A mower's bumper is held to a square-cut frame tube by pairs of M10 bolts that pass right through the tube. Something is needed between the nuts and the tube's rear wall.

- The two bolts of a pair are 45 mm apart.
- Round each bolt a sleeve, 15.9 mm outside and 11 mm in bore, is welded into the tube and dressed flush with its rear face.
- The tube's wall is 3 mm. Its rear face reaches 24 mm above the bolts' line and 36 mm below it.
- The nuts are 16 mm across flats, hardly wider than the sleeves.
- When the bumper's end meets a stump, one bolt pulls with about 2,100 N, before any prying.
- The place is open to spray and mud.
- Two pairs per machine, and 300 machines a year.

A nut of 16 mm on a sleeve of 15.9 would put the whole pull on the sleeve's weld. The plate spreads it onto the tube's wall round the sleeve, and by spanning both bolts it brings in the wall between them as well.

It measures 80 × 30 mm, which leaves 17.5 mm beyond each bolt's centre at the ends and 15 mm above and below. That covers the sleeves with at least 7 mm of wall on every side and stays inside the tube's flat face. At 3 mm it is as thick as the wall it backs.

The two holes are 11 mm, like the sleeves' bores. S235 is laser cut, and corners of 3 mm and tumbling take off the sharp edges. The plate is zinc plated, because paint under a tightened nut would creep and let the bolt go slack.

The model, in CadQuery:

```python
"""Backing plate. Lies behind the front member, under a pair of the bumper's nuts."""

import cadquery as cq

CLEAR = {3: 3.4, 4: 4.5, 5: 5.5, 6: 6.6, 8: 9, 10: 11}
BUMPER_BOLT_X = (-240, -195, 195, 240)
BACKING_X, BACKING_HALF, BACKING_T = sum(BUMPER_BOLT_X[2:]) / 2, (40, 15), 3

x, y = BACKING_HALF
plate = (
    cq.Workplane("XY")
    .rect(2 * x, 2 * y)
    .extrude(BACKING_T)
    .edges("|Z")
    .fillet(3)
    .faces(">Z")
    .workplane(origin=(0, 0, BACKING_T))
    .pushPoints([(bolt - BACKING_X, 0) for bolt in BUMPER_BOLT_X[2:]])
    .hole(CLEAR[10])
)

result = plate
```
